An airborne ground radar has two antenna tubes, 1.04 m long, slung 265 mm in front of and behind a common datum. Two of these parts carry them from the radar's box.

- Box floor above: M4 threads at +54 and +122 mm from the datum.
- Antenna clips below: M4 threads at −235 and +235 mm. Each clip has a channel 14.3 mm wide, from 229 to 282 mm out, which should keep it from twisting.
- Each antenna weighs about 0.45 kg and hangs on both parts. On landing it sees 3 g.
- The part lies between 80 MHz antennas and must not conduct.
- −25 to +35 °C, wet snow.
- 80 a year.

Metal and carbon are out, because they conduct between the antennas. Glass-filled nylon, PA6-GF30, is stiff for a plastic. A plain flat bar, sawn to length and drilled in a jig, meets every interface.

It is 14 mm wide, to fit the clips' channels with 0.3 mm of play, and 9 mm high. At 560 mm it lies in both channels almost to their ends, so the clips cannot twist. Four 4.5 mm holes take the M4 screws.

The box sits off centre, so the front antenna overhangs the nearest screw by 319 mm. At 3 g each bar carries 6.6 N there: 2100 N mm, or about 16 MPa at the hole.

Stiffness is the weaker point. Extruded bar is only about half as stiff as moulded PA6-GF30: some 5500 MPa dry and 3000 MPa moist. At rest the front antenna droops by 6 to 10 mm, the bar's own weight included, depending on how much moisture the nylon holds. I accept that for a light bar, and its swaying in flight has to be tested.

The model, in FreeCAD:

```python
"""Cross member."""

import FreeCAD as App
import Part
from FreeCAD import Vector

CLEAR = {2.2: 2.5, 2.9: 3.2, 3: 3.4, 4: 4.5, 5: 5.5}
BOX_Y = 88  # from the datum back to the middle of the box
SEPARATION = 530
MEMBER = (14, 9)
MEMBER_L = 560
MEMBER_SCREW_Y = 34
HANGER_SCREW_Y = 30


def both(half):
    return -half, half


MEMBER_HOLES = [BOX_Y + y for y in both(MEMBER_SCREW_Y)] + list(both(SEPARATION / 2 - HANGER_SCREW_Y))

member = Part.makeBox(
    MEMBER[0], MEMBER_L, MEMBER[1],
    Vector(-MEMBER[0] / 2, -MEMBER_L / 2, -MEMBER[1] / 2),
)
holes = [
    Part.makeCylinder(CLEAR[4] / 2, MEMBER[1] + 2, Vector(0, y, -MEMBER[1] / 2 - 1))
    for y in MEMBER_HOLES
]

result = member.cut(holes)
Part.show(result)
```
